- Covers an aileron servo's opening under a model glider's left wing, and shields its arm in belly landings.
- Datum: a point on the wing's skin; x forward, y toward the fuselage, z out of the wing.
- Opening to cover: x = -14 to 23, y = -3.5 to 31.
- The arm swings in the plane y = 1.5 about a shaft 6.8 mm inside the skin at x = 0. Its tip reaches 16.5 mm from the shaft, 20.5° forward and 53° back.
- A 1 mm pushrod runs rearward from the arm at y = -1.5, about 8 mm off the skin. Its bent end points forward from the arm at y = 4.5, and reaches x = 11 when the arm is fully forward.
- Must come off undamaged, so that the servo can be reached.
- Sits in the airflow at up to 30 m/s; outdoor use.
- 5,000 a year.

The arm's tip stands 16.5 - 6.8 = 9.7 mm out of the skin, so a flat cover won't do. A blister formed in 0.4 mm HIPS sheet clears it with very little mass.

Inside, the blister is 11 mm high and 17 mm wide at its foot, which leaves about 1 mm over the arm. Its roof stays level as far as x = 4 and then slopes down into the sheet, giving the air a smooth front. The arm swings only 20.5° that way. The pushrod's bent end reaches farther, to x = 11, but its hole is 14.5 mm from the shaft, so the wire's top stands at most 14.5 x cos 20.5° - 6.8 + 0.5 = 7.3 mm out of the skin there, under a roof still about 9 mm high. The rear end is cut open for the pushrod.

The flange measures 50 x 49 mm. It is offset toward the fuselage because the servo's case lies on that side of the arm. That leaves 36 - 31 = 5 mm or more of flat border beside the servo's case for double-sided tape, which lets the cover be peeled off. Outboard of the blister the border is only 13 - 8.5 = 4.5 mm wide, and ahead of it about 4 mm, so the tape must be cut narrower there. Across the blister's open rear there is none.

The part in CadQuery (millimetres):

```python
"""Left servo fairing."""

import cadquery as cq

LEFT = 1
FAIRING_X, FAIRING_Y, FAIRING_T, BLISTER_Y, BLISTER_H = (-20, 30), (-36, 13), 0.4, 8.5, 11


def inset(points, by):
    """The polygon with every side moved inward."""
    ring = list(zip(points[-1:] + points[:-1], points, points[1:] + points[:1]))
    turn = 1 if sum(p[0] * q[1] - q[0] * p[1] for _, p, q in ring) > 0 else -1
    moved = []
    for o, p, q in ring:
        m, n = (cq.Vector(a[1] - b[1], b[0] - a[0]).normalized() * turn for a, b in ((o, p), (p, q)))
        shift = (m + n) * (by / (1 + m.dot(n)))
        moved.append((p[0] + shift.x, p[1] + shift.y))
    return moved


def outline(points, blend, x, depth):
    """A wire across x through four points (y, z), sunk by depth; the last two corners are blended over so many millimetres."""
    a, b, c, d = (cq.Vector(*p) for p in points)
    up, across, down = ((q - p).normalized() * blend for p, q in ((b, c), (c, d), (d, a)))
    return (
        cq.Workplane("YZ", origin=(x, 0, -depth))
        .polyline([a, b, c - up])
        .bezier([c, c + across], includeCurrent=True)
        .polyline([d - across], includeCurrent=True)
        .bezier([d, d + down], includeCurrent=True)
        .close()
        .val()
    )


def hump(rows, half, high, lean, blend, wall):
    """A formed bead along x, whose section sinks into the sheet by each row's (x, depth); wall moves it outward."""
    foot = half + 3 * lean / high
    section = inset([(-foot, -3), (foot, -3), (half - lean, high), (lean - half, high)], -wall)
    return cq.Solid.makeLoft([outline(section, blend + 0.7 * wall, x, depth) for x, depth in rows], True)


def blister(wall=0.0):
    """The room under the fairing for the servo arm, open at the rear."""
    rear, front = FAIRING_X
    return hump([(rear - 8, 0), (4, 0), (11, 1.3), (18, 4.8), (front - 3, BLISTER_H + 0.6)], BLISTER_Y, BLISTER_H, 3, 3.5, wall)


side = LEFT

(rear, front), (inner, outer) = FAIRING_X, FAIRING_Y

# Everything above the sheet's underside and ahead of its rear edge
kept = cq.Workplane("XY", origin=(rear, -50, 0)).box(100, 100, 50, centered=False)

result = (
    cq.Workplane("XY", origin=((rear + front) / 2, -side * (inner + outer) / 2, 0))
    .box(front - rear, outer - inner, FAIRING_T, centered=(True, True, False))
    .union(blister(FAIRING_T))
    .cut(blister())
    .intersect(kept)
)
```
